- This shaft carries a worm wheel and a cam in a tool changer gearbox and passes 85 N m between them at 32 rpm.
- Datum: back of the inner bearing ring at the wheel's end; distances run toward the cam.
- Worm wheel: bore 36 mm, hub from 0 to 45 mm.
- Cam: bore 36 mm, from 52 to 104 mm.
- Both hubs have keyways 10 mm wide, 21.3 mm deep from the axis, for keys 8 mm high. Their angle to each other is free.
- Taper roller bearings: bore 30 mm, inner rings 16 mm wide, backs at 0 and 104 mm, pressed toward each other by adjusters outside.
- Room at the ends: from −20 to 124 mm.
- Turret rollers push on the cam with 1.46 kN parallel to the shaft, 119 mm off its axis.
- Runs in oil.
- 300 a year.

Both hubs have to sit at fixed places, and the bearings already push inward from each end. So one shoulder is enough: 48 mm across and 7 mm wide, it fills the gap between wheel and cam, and the bearing rings clamp both hubs against it without nuts.

The 36 mm seats stop 0.5 mm short of the hubs' outer ends. Otherwise a ring could press on the shaft's step and leave the hub loose.

I turn the shaft from 42CrMo4, mill the keyways and grind the seats. Reliefs 29 mm across and 2 mm wide let the wheel run out beside the bearing seats. Both keyways are 5 mm deep and on the same side, so one setting mills them.

At the keyway a 31 mm core remains. Torsion there is 16 × 85,000 / (π × 31³) = 15 MPa. The cam's tilting load adds about 1,460 × 119 / 120 × 63 / 2,925 = 31 MPa of bending. Both are low; the bores set the diameters.

The model, in CadQuery:

```python
"""Camshaft, its axis on z. The brief's datum, the back of the bearing ring at the wheel's end, lies at z = 37; the cam is toward +z."""

import math
import cadquery as cq

AXIS_Z = 115
CAM_W = 52
HUB_BORE = 36
CAM_Z = AXIS_Z - CAM_W / 2
WHEEL_TOP = 82
CAM_SPAN = (37, CAM_Z + CAM_W)
CAM_KEY = (10, 8, 45)
WHEEL_KEY = (10, 8, 40)
CAMSHAFT = [20, (30.015, 35.5), (29, 37.5), (HUB_BORE + 0.02, WHEEL_TOP), (48, CAM_Z), (HUB_BORE + 0.02, 140.5), (29, 142.5), (30.015, 158)]


def contour(steps):
    """(radius, z) along a stepped outside, its sharp corners chamfered."""
    points, z, steps = [], steps[0], steps[1:]
    for k, (d, end) in enumerate(steps):
        drops = [(d - steps[n][0]) / 2 if 0 <= n < len(steps) else 9 for n in (k - 1, k + 1)]
        first, last = [min(0.5, drop) if drop > 0.45 else 0 for drop in drops]
        points += [(d / 2 - first, z), (d / 2, z + first), (d / 2, end - last), (d / 2 - last, end)]
        z = end
    return [p for k, p in enumerate(points) if k == 0 or math.dist(p, points[k - 1]) > 1e-6]


def turned(steps):
    """Stepped shaft with a conical centre hole in each end."""
    bottom, top = steps[0], steps[-1][1]
    points = [(0, bottom + 4.33), (2.5, bottom), *contour(steps), (2.5, top), (0, top - 4.33)]
    return cq.Workplane("XZ").polyline(points).close().revolve(360, (0, 0), (0, 1))


def keyway(key, d, z):
    """Key that lies on +x in a shaft of d, sunk 5 deep, its length along the shaft."""
    wide, high, long = key
    return cq.Workplane("YZ", origin=(d / 2 - 5, 0, z)).slot2D(long, wide, 90).extrude(high)


result = (
    turned(CAMSHAFT)
    .cut(keyway(CAM_KEY, HUB_BORE, AXIS_Z - 0.5))
    .cut(keyway(WHEEL_KEY, HUB_BORE, (CAM_SPAN[0] + WHEEL_TOP) / 2))
)
```
